- Passes the holding torque of a servo motor's brake from a friction disc to the shaft, while the disc slides along it.
- Datum: the hub's front end, against a shoulder on the shaft, z = 0.
- Shaft: 8.98 across for 7.3 mm, with a 3 mm wide key, 6 long with round ends, whose top is 5.7 from the axis.
- Disc: phenolic, z = 4.5 to 7.6 at its 14.08 square hole, corners R1.5. It may be fitted at any angle to the key.
- Fixed plate round the hub, z = 2.4 to 4.3, bore 19.6.
- Armature from z = 7.8, bore 9.4: the hub must not touch it.
- 0.53 N m either way; low backlash.
- About 90 °C, dry.
- 20,000 a year.

Square outside, keyed inside and the same section all through: this can be pressed and sintered, keyway included. Only the bore is sized afterwards.

The square is 14.0, so the disc slides with 0.08 of play, which is about 0.8° of backlash. Its corners swing 18.6 across and clear the plate by 0.5. At 7 long, the hub stops 0.8 short of the armature and still gives the disc about 2.2 mm of full square.

I put the keyway under a corner. There the thinnest wall is 1.8; under a flat it would be 1.1.

The key sees 0.53 / 0.0045 = 118 N on some 4 mm², about 30 MPa. The 9 mm bore slides on with 0.02 of play and is set with retaining compound, so the key does not work loose.

The rear end has a lead-in for the disc, and the bore has a small chamfer in front.

CAD program (CadQuery, mm):

```python
"""Brake hub."""

import cadquery as cq

LEAD_IN = 0.3
EDGE = 0.2
HUB_AF = 14
HUB_R = 1.5
HUB_L = 7
HUB_BORE = 9
HUB_TURN = 45
HUB_KEY = 3
KEYWAY_DEPTH = 1.4


def rounded_square(size, corner):
    return cq.Sketch().rect(size, size).vertices().fillet(corner)


def hub_square():
    """Its lead-in for the disc ends in a flat, for the punch."""
    lead_in = (
        cq.Workplane("XY", origin=(0, 0, HUB_L - LEAD_IN))
        .placeSketch(rounded_square(HUB_AF - 2 * EDGE, HUB_R - EDGE))
        .extrude(LEAD_IN, taper=50)
    )
    return (
        cq.Workplane("XY")
        .placeSketch(rounded_square(HUB_AF, HUB_R))
        .extrude(HUB_L - LEAD_IN)
        .union(lead_in)
    )


def hub_bore(d):
    keyway = (
        cq.Workplane("XY")
        .box(HUB_BORE / 2 + KEYWAY_DEPTH, HUB_KEY, HUB_L, centered=(False, True, False))
        .rotate((0, 0, 0), (0, 0, 1), 90 - HUB_TURN)
    )
    return cq.Workplane("XY").circle(d / 2).extrude(HUB_L).union(keyway)


bore_chamfer = (
    cq.Workplane("XZ")
    .polyline([
        (0, 0),
        (HUB_BORE / 2 + EDGE, 0),
        (HUB_BORE / 2 - EDGE, 2 * EDGE),
        (0, 2 * EDGE),
    ])
    .close()
    .revolve(360, (0, 0, 0), (0, 1, 0))
)

result = hub_square().cut(hub_bore(HUB_BORE)).cut(bore_chamfer)
```
